A ring light hangs over a camera stage and is set higher or lower by hand. This upright carries it.

Datum: deck face z = 0, post's middle x = 0, rear face y = 0; all in mm.
- The deck has 5.5 holes at x ±22, y 8, for M5 screws from below.
- A sheet wall stands 2 behind.
- Profile rail, 15 wide and 110 long, centred at z 198, with its back at y 15; M3 screws at z 158, 198, 238.
- End stops for the rail's carriage: M4 screws at x −12, z 141 and 255.
- A lock strip, 20 wide, slides on the plane y 16 at x 25, and an M6 knob clamps it at z 285.
- The light weighs 11 N, and its ring is centred at y 172.
- The light may not twist as it is moved.
- 20 a year.

The light's weight hangs far in front, at most 11 N × 164 mm = 1,800 N mm at the post's middle plane. Sheet would nod under that. A bar 16 mm thick and 70 mm wide has a section modulus of 70 × 16² / 6 = 2,990 mm³, so the stress is 0.6 MPa and the sag is a few hundredths of a millimetre. I mill it from stock aluminium flat of that very section, so only ends, groove and holes are cut.

The rail lies in a groove 15.2 mm wide and 1 mm deep. The groove sets it upright, which three small screws alone would not. The 70 mm width also backs the lock strip right to its outer edge, where the knob presses.

The post is 300 mm high, 15 mm above the knob's thread. Threads for rail and foot are blind; those for stops and knob go through. The two M5 holes in the foot are 44 mm apart and keep the post from turning.

CAD program (CadQuery, mm):

```python
"""Light post. It stands on z = 0 with its back on y = 0."""

import cadquery as cq

PITCH = {3: 0.5, 4: 0.7, 5: 0.8, 6: 1, 8: 1.25}  # ISO metric coarse
SPACER_D = 8
BLIND = {3: (9, 11), 4: (10, 13), 5: (12, 15)}  # blind threads: depth tapped, depth drilled
DECK_TOP = 175
RING_Z, RING_TRAVEL = DECK_TOP + 150, 30  # the ring's underside at mid-travel, and its travel up and down from there
RING_H = 25
POST_W, POST_T, POST_H = 70, 16, 300
RAIL_W = 15
RAIL_PITCH = 40
RAIL_SEAT = 1
RAIL_PLAY = 0.2
BLOCK_L = 42.1
SLIDER_H = 46
SLIDER_Z = RING_Z + RING_H
RAIL_Z = SLIDER_Z + SLIDER_H / 2
RAIL_SCREW_Z = [RAIL_Z + k * RAIL_PITCH for k in (-1, 0, 1)]
RAIL_STOP_X = -12
RAIL_STOP_TRAVEL = RING_TRAVEL + 2
RAIL_STOP_Z = [RAIL_Z + side * (RAIL_STOP_TRAVEL + (BLOCK_L + SPACER_D) / 2) for side in (-1, 1)]
LOCK_X = 25
LOCK_SLOT_AT = 64
LOCK_Z = SLIDER_Z + SLIDER_H
KNOB_Z = LOCK_Z + LOCK_SLOT_AT
DOWN = (0, 0, -1)

POST_HOLES = [(x, 0) for x in (-22, 22)]
POST_RAIL_HOLES = [(z - DECK_TOP, 0) for z in RAIL_SCREW_Z]
POST_STOP_HOLES = [(RAIL_STOP_X, z - DECK_TOP) for z in RAIL_STOP_Z]


def tap_blind(body, size, workplane, points):
    """Blind threads with their tap drill, sunk into the body from the workplane."""
    tapped, drilled = BLIND[size]
    return (
        body.copyWorkplane(workplane)
        .pushPoints(points)
        .hole(size, tapped)
        .pushPoints(points)
        .hole(size - PITCH[size], drilled)
    )


rail_seat = cq.Workplane("XY", origin=(0, POST_T - RAIL_SEAT, 0)).box(
    RAIL_W + RAIL_PLAY, RAIL_SEAT, POST_H, centered=(True, False, False)
)

post = (
    cq.Workplane("XY")
    .box(POST_W, POST_T, POST_H, centered=(True, False, False))
    .cut(rail_seat)
    .copyWorkplane(cq.Workplane("XZ"))
    .pushPoints([(LOCK_X, KNOB_Z - DECK_TOP)])
    .hole(6)
    .pushPoints(POST_STOP_HOLES)
    .hole(4)
)

seat_face = cq.Workplane("ZX", origin=(0, POST_T - RAIL_SEAT, 0))
post = tap_blind(post, 3, seat_face, POST_RAIL_HOLES)

foot = cq.Workplane(cq.Plane(origin=(0, POST_T / 2, 0), xDir=(1, 0, 0), normal=DOWN))
post = tap_blind(post, 5, foot, POST_HOLES)

result = post
```
